This part insulates the rear half of a furnace's upper zone, 100 mm high and at up to 1,200 °C, and holds its 1 kW coil; 30 are needed a year. From the tube's axis, the parting plane and the underside, the 16 mm thick coil runs in four arcs of 70 mm radius at heights of 14, 38, 62 and 86 mm, joined by bends within 27 mm of the plane, and is kept in by upright rods on a 120.5 mm circle; its tails leave backward in 6 mm sleeves, 78 mm to the right at 14 and 86 mm. A 5 mm thermocouple enters radially at 33° from the right, 50 mm up, another comes down from above 67 mm to the left and 50 mm behind the plane and must see the chamber, and the liner has a 250 mm bore with retaining plates 4 to 5 mm behind the plane from 117.5 mm outward.

The block must hold a glowing coil, let it radiate and keep the heat in. Ceramic fibre board does all three, in a grade for 1,400 °C or more, since the coil itself reaches 1,250 °C. It is milled dry, with a ball mill cutting the grooves from the parting side.

- **Grooves:** 16.2 mm wide and open to the 124 mm bore, so the coil lies flush with the wall and is laid in from the front. Behind them 125 - 78.1 = 47 mm of fibre remains.
- **End pocket:** 28 mm deep from the parting plane, which gives the coil's bends room.
- **Control couple:** its 5.1 mm hole runs through the 7.8 mm web between two grooves, clear of the coil.
- **Second couple:** a 6 mm hole comes down behind the top groove, with 2.5 mm of fibre between. A 5 mm sight hole at 74 mm, again in a web, opens its tip to the end pocket and so to the chamber.
- **Parting edge:** 0.25 mm short of the plane, so the halves do not crush each other, and stepped back to 5 mm at the outside for the liner's plates.

The part in FreeCAD (millimetres):

```python
"""Rear heater module."""

import math
import FreeCAD as App
import Part
from FreeCAD import Vector

BACK, UP, DOWN = Vector(0, 1, 0), Vector(0, 0, 1), Vector(0, 0, -1)
GAP = 0.5
PARTING_Y = 5
FIBRE_R = 125
CHAMBER_R = 62
ZONE_H = 100
REBATE_X = 115.5
COIL_D = 16
COIL_R = 70
COIL_RUNS = 4
COIL_PITCH = 24
COUPLE_ANGLE = 33
COUPLE_Z = ZONE_H / 2
COIL_Z = [ZONE_H / 2 + (k - (COIL_RUNS - 1) / 2) * COIL_PITCH for k in range(COIL_RUNS)]
TAIL_X = COIL_R + COIL_D / 2
TAIL_Z = (COIL_Z[0], COIL_Z[-1])
COIL_GROOVE, TURN_ROOM, TAIL_HOLE, COUPLE_HOLE, TRIP_HOLE = COIL_D + 0.2, 28, 6.1, 5.1, 6
TRIP_AT = (-67, 50)
SIGHT_Z, SIGHT_D = COIL_Z[-1] - COIL_PITCH / 2, 5  # the trip couple's tip looks into the chamber between two runs of the coil
SIGHT_AT, SIGHT_L, TRIP_DEEP = Vector(TRIP_AT[0], TURN_ROOM, SIGHT_Z), TRIP_AT[1] - TURN_ROOM + SIGHT_D, ZONE_H - SIGHT_Z + SIGHT_D


def polar(r, angle):
    return Vector(r * math.cos(math.radians(angle)), r * math.sin(math.radians(angle)), 0)


def drill(body, d, points, way, depth):
    for p in points:
        body = body.cut(Part.makeCylinder(d / 2, depth, p, way))
    return body


def fibre_half(bore_r, high):
    """Half a ring of fibre, with rebates for the parting plates."""
    ring = Part.makeCylinder(FIBRE_R, high).cut(Part.makeCylinder(bore_r, high))
    edge = [(REBATE_X, GAP / 2), (REBATE_X, PARTING_Y), (FIBRE_R + 1, PARTING_Y), (FIBRE_R + 1, FIBRE_R + 1)]
    points = [Vector(x, y, 0) for x, y in edge + [(-x, y) for x, y in edge[::-1]]]
    half = Part.Face(Part.makePolygon(points + points[:1])).extrude(UP * high)
    return ring.common(half)


def coil_groove(z):
    """The room for one run of the coil, open toward the tube."""
    r, inner = COIL_GROOVE / 2, COIL_R - COIL_D
    low, high = Vector(COIL_R, 0, z - r), Vector(COIL_R, 0, z + r)
    sides = Part.makePolygon([high, Vector(inner, 0, z + r), Vector(inner, 0, z - r), low])
    end = Part.Arc(low, Vector(COIL_R + r, 0, z), high).toShape()
    return Part.Face(Part.Wire(sides.Edges + [end])).revolve(Vector(0, 0, 0), UP, 360)


def heater_module():
    body = fibre_half(CHAMBER_R, ZONE_H)
    for z in COIL_Z:
        body = body.cut(coil_groove(z))
    half, over = TAIL_X + 5, COIL_D / 2 + 1  # room for the coil's turns
    room = Part.makeBox(2 * half, TURN_ROOM, TAIL_Z[1] - TAIL_Z[0] + 2 * over, Vector(-half, 0, TAIL_Z[0] - over))
    room = room.makeFillet(6.5, [e for e in room.Edges if e.BoundBox.YLength > TURN_ROOM / 2])
    body = body.cut(room)
    return drill(body, TAIL_HOLE, [Vector(TAIL_X, 0, z) for z in TAIL_Z], BACK, FIBRE_R)


module = heater_module()
module = drill(module, COUPLE_HOLE, [Vector(0, 0, COUPLE_Z)], polar(1, COUPLE_ANGLE), FIBRE_R + 1)
module = drill(module, TRIP_HOLE, [Vector(*TRIP_AT, ZONE_H)], DOWN, TRIP_DEEP)
module = drill(module, SIGHT_D, [SIGHT_AT], BACK, SIGHT_L)

result = module.removeSplitter()
Part.show(result)
```
